On a slot die coater the die moves up and down on a plate, which works in the open among solvent inks; 60 plates a year. From the middle of its lower edge, the front takes a die bar with M8 bolts at x ±35.5 and ±106.5, z 10.5, reaching 11 mm past the bar, and two 6 mm pins at x ±83, z 7, which carry the die while the bolts are out. The back takes two rails, 15 wide and 140 long, at x ±95 with M3 screws every 40 mm from z 11, a lifting saddle with M5 screws at x 0 and ±30, z 74, spring studs M5 at x ±49, z 8, and a sensor flag with M3 screws at x -69, z 69 and 77; gas knife stages sit on the side edges, 236 mm apart, with M4 screws at z 51 and 76, and the whole slide weighs about 138 N.

The die and the rails that guide its lift meet on this plate, so its two faces must be flat and parallel: the rails sit on one, the die bar on the other. It is milled from 304, which stands up to the inks, then stress-relieved and only afterwards ground, so that it doesn't bow once it is flat.

The thickness is 12 mm. The M8 bolts get 11 mm of thread and end 1 mm short of the back. The M4 threads in the side edges keep 4 mm of metal on either side. At 236 x 141 x 12 mm the plate weighs 3.2 kg, already a fifth of the slide, so it is no thicker.

The height of 141 mm backs the rails over their full length. The pins are pressed into reamed holes, whose edges lie 1.5 mm beside the rails. The saddle's screws enter from the front, with their heads sunk 5.5 mm deep.

CAD program (build123d, mm):

```python
"""Lift plate."""

import math
from dataclasses import dataclass
from functools import cache
from build123d import *

RIGHT, LEFT = Vector(1, 0, 0), Vector(-1, 0, 0)
BACK, FRONT = Vector(0, 1, 0), Vector(0, -1, 0)
UP = Vector(0, 0, 1)
SIDES = (-1, 1)
CUT = Mode.SUBTRACT
CAP = "ISO4762"
BUTTON = "ISO7380"
SUNK = "ISO10642"
PITCH = {2.5: 0.45, 3: 0.5, 4: 0.7, 5: 0.8, 6: 1, 8: 1.25, 10: 1.5, 16: 2}
CLEARANCE = {2.5: 2.9, 3: 3.4, 4: 4.5, 5: 5.5, 6: 6.6, 8: 9}
COUNTERBORE = {2.5: 5, 3: 6, 4: 8, 5: 10, 6: 11, 8: 14}
CAP_HEAD = {2.5: (4.5, 2), 3: (5.5, 2.5), 4: (7, 3), 5: (8.5, 4), 6: (10, 5), 8: (13, 6)}  # across, key
BUTTON_HEAD = {3: (5.7, 2), 4: (7.6, 2.5), 5: (9.5, 3)}
PRESS = 0.02


@dataclass(frozen=True)
class Guide:
    """Catalogue sizes of a profile rail and its ball block."""
    width: float
    height: float
    pitch: float
    hole: float
    bore: float
    seat: float
    top: float
    block_width: float
    block_length: float
    under: float
    across: float
    along: float
    thread: float
    deep: float


RAIL_15 = Guide(15, 10, 40, 3.5, 6, 5.5, 16, 32, 42, 4, 25, 20, 3, 4.5)  # mini rail 15
DIE_X = -112  # middle of chuck, die and lift
FLAG_T = 1.5
PLATE_W, PLATE_FACE, PLATE_T, PLATE_UNDER, PLATE_H = 236, -13, 12, 479, 141
PLATE_BACK = PLATE_FACE + PLATE_T
LIFT_RAIL_OFF = 95
LIFT_RAIL_Z = 550
SADDLE_Z = 553
SADDLE_SCREW_PITCH = 30
BALANCE_OFF = 49
BALANCE_ZS = (487, 579)
ANCHOR_THREAD = 5
LIFT_SENSOR_OFF = -59
LIFT_FLAG_Z = 552
BAR_FACE = -36
BAR_H = 21
BAR_SCREW_PITCH = 71
HANGER_OFF = 83
DIE_PIN_D = 6
DIE_PIN_H = 7


def about(middle, size):
    """The two ends of a size that is centred on middle."""
    return middle - size / 2, middle + size / 2


def row(middle, pitch, count):
    return [middle + pitch * (k - (count - 1) / 2) for k in range(count)]


def polar(radius, angle):
    return radius * math.cos(math.radians(angle)), radius * math.sin(math.radians(angle))


def circle_of(diameter, angles=(45, 135, 225, 315)):
    return [polar(diameter / 2, a) for a in angles]


def facing(point, way, across=None):
    """A place whose z axis points along way."""
    return Plane(origin=point, z_dir=way, x_dir=across or (BACK if abs(way.X) > 0.5 else RIGHT)).location


def block(x, y, z, mode=Mode.ADD):
    """A block between three pairs of faces."""
    with Locations((sum(x) / 2, sum(y) / 2, sum(z) / 2)):
        Box(abs(x[1] - x[0]), abs(y[1] - y[0]), abs(z[1] - z[0]), mode=mode)


def boss(points, way, diameter, length, mode=Mode.ADD):
    with Locations(*[facing(p, way) for p in points]):
        Cylinder(diameter / 2, length, align=(Align.CENTER, Align.CENTER, Align.MIN), mode=mode)


def bore(points, way, diameter, depth):
    boss(points, way, diameter, depth, CUT)


def outline(*corners):
    """A sketch through corners (u, v), rounded where a radius follows."""
    with BuildSketch(mode=Mode.PRIVATE) as shape:
        Polygon(*[c[:2] for c in corners], align=None)
        for u, v, radius in (c for c in corners if len(c) == 3):
            fillet(shape.vertices().sort_by_distance((u, v, 0))[0], radius)
    return shape.sketch


def hexagon(flats):
    return outline(*circle_of(flats / math.cos(math.radians(30)), range(0, 360, 60)))


def prism(sketch, axis, span, mode=Mode.ADD):
    """Extrudes a sketch along "X" (drawn in y, z), "Y" (x, z) or "Z" (x, y)."""
    plane, way = {"X": (Plane.YZ, RIGHT), "Y": (Plane.XZ, BACK), "Z": (Plane.XY, UP)}[axis]
    extrude(Pos(way * min(span)) * (plane * sketch), amount=abs(span[1] - span[0]), dir=way, mode=mode)


def turned(*corners, mode=Mode.ADD):
    """Revolves corners (radius, z) about z."""
    revolve(Plane.XZ * outline(*corners), Axis.Z, mode=mode)


@dataclass
class Screws:
    """Like screws that do one job: the way their shanks point, and the seats of their heads in the machine."""
    name: str
    standard: str
    d: float
    length: float
    way: Vector
    seats: list

    def seen_from(self, at):
        """Seats and way in the coordinates of the piece that lies at this place."""
        plane = Plane(at)
        return [plane.to_local_coords(Vector(p)) for p in self.seats], plane.to_local_coords(plane.origin + self.way)

    def copies(self):
        return [facing(p, -self.way) * make_screw(self.standard, self.d, self.length) for p in self.seats]

    @property
    def names(self):
        return [f"{self.name}-{k + 1}" for k in range(len(self.seats))]


def clearance_holes(at, *sets):
    for screws in sets:
        seats, way = screws.seen_from(at)
        bore(seats, way, CLEARANCE[screws.d], screws.length)
        if screws.standard == SUNK:
            with Locations(*[facing(p, way) for p in seats]):
                Cone(1.12 * screws.d, screws.d / 2, 0.62 * screws.d, align=(Align.CENTER, Align.CENTER, Align.MIN), mode=CUT)


def counterbored_holes(at, *sets, deep=100):
    clearance_holes(at, *sets)
    for screws in sets:
        seats, way = screws.seen_from(at)
        bore(seats, -way, COUNTERBORE[screws.d], deep)


def tapped_holes(at, *sets, past=3):
    """Threads that run so many pitches past the screws' tips."""
    for screws in sets:
        bore(*screws.seen_from(at), screws.d, screws.length + past * PITCH[screws.d])


AT_LIFT_PLATE = Pos(DIE_X, PLATE_FACE, PLATE_UNDER)
LIFT_RAIL_XS = about(DIE_X, 2 * LIFT_RAIL_OFF)
LIFT_RAIL_SCREWS = Screws("Lift rail screw", CAP, 3, 12, FRONT, [(x, PLATE_BACK + RAIL_15.seat, z) for x in LIFT_RAIL_XS for z in row(LIFT_RAIL_Z, RAIL_15.pitch, 4)])
SADDLE_SCREWS = Screws("Saddle screw", CAP, 5, 14, BACK, [(x, PLATE_FACE + 5.5, SADDLE_Z) for x in row(DIE_X, SADDLE_SCREW_PITCH, 3)])
LIFT_FLAG_SCREWS = Screws("Lift flag screw", BUTTON, 3, 8, FRONT, [(DIE_X + LIFT_SENSOR_OFF - 10, PLATE_BACK + FLAG_T, z) for z in about(LIFT_FLAG_Z, 8)])
BAR_SCREWS = Screws("Die bar screw", CAP, 8, 25, BACK, [(x, BAR_FACE + 9, PLATE_UNDER + BAR_H / 2) for x in row(DIE_X, BAR_SCREW_PITCH, 4)])
HANDS = (("Left", -1), ("Right", 1))
STAGE_SCREWS = [Screws(f"{hand} stage screw", CAP, 4, 16, LEFT * s, [(DIE_X + s * (PLATE_W / 2 + 7.5), PLATE_FACE + PLATE_T / 2, z) for z in (530, 555)]) for hand, s in HANDS]


@cache
def make_screw(standard, d, length):
    r, lead = d / 2, min(0.12 * d, 0.6)
    shank = [(0, -length), (r - lead, -length), (r, lead - length)]
    with BuildPart() as screw:
        if standard == CAP:
            (head, key), top = CAP_HEAD[d], d
            turned(*shank, (r, 0), (head / 2, 0), (head / 2, 0.9 * top), (0.45 * head, top), (0, top))
        elif standard == BUTTON:
            (head, key), top = BUTTON_HEAD[d], 0.55 * d
            with BuildSketch(Plane.XZ):
                with BuildLine():
                    Polyline((0.62 * key, top), (0, top), *shank, (r, 0), (head / 2, 0), (head / 2, 0.15 * top))
                    RadiusArc((0.62 * key, top), (head / 2, 0.15 * top), 0.55 * head)
                make_face()
            revolve(axis=Axis.Z)
        elif standard == SUNK:
            key, top = BUTTON_HEAD[d][1], 0
            turned(*shank, (r, -0.62 * d), (1.12 * d, 0), (0, 0))
        else:
            key, top = d / 2, 0
            turned(*shank, (r, 0), (0, 0))
        prism(hexagon(key), "Z", (top - d * (0.55 if standard == CAP else 0.35), top), CUT)
    return screw.part


with BuildPart() as plate:
    block(about(0, PLATE_W), (0, PLATE_T), (0, PLATE_H))
    bore([(s * HANGER_OFF, 0, DIE_PIN_H) for s in SIDES], BACK, DIE_PIN_D - PRESS, PLATE_T)
    bore([(s * BALANCE_OFF, 0, BALANCE_ZS[0] - PLATE_UNDER) for s in SIDES], BACK, ANCHOR_THREAD, PLATE_T)
    counterbored_holes(AT_LIFT_PLATE, SADDLE_SCREWS)
    tapped_holes(AT_LIFT_PLATE, BAR_SCREWS, LIFT_RAIL_SCREWS, LIFT_FLAG_SCREWS, *STAGE_SCREWS)

result = plate.part
```
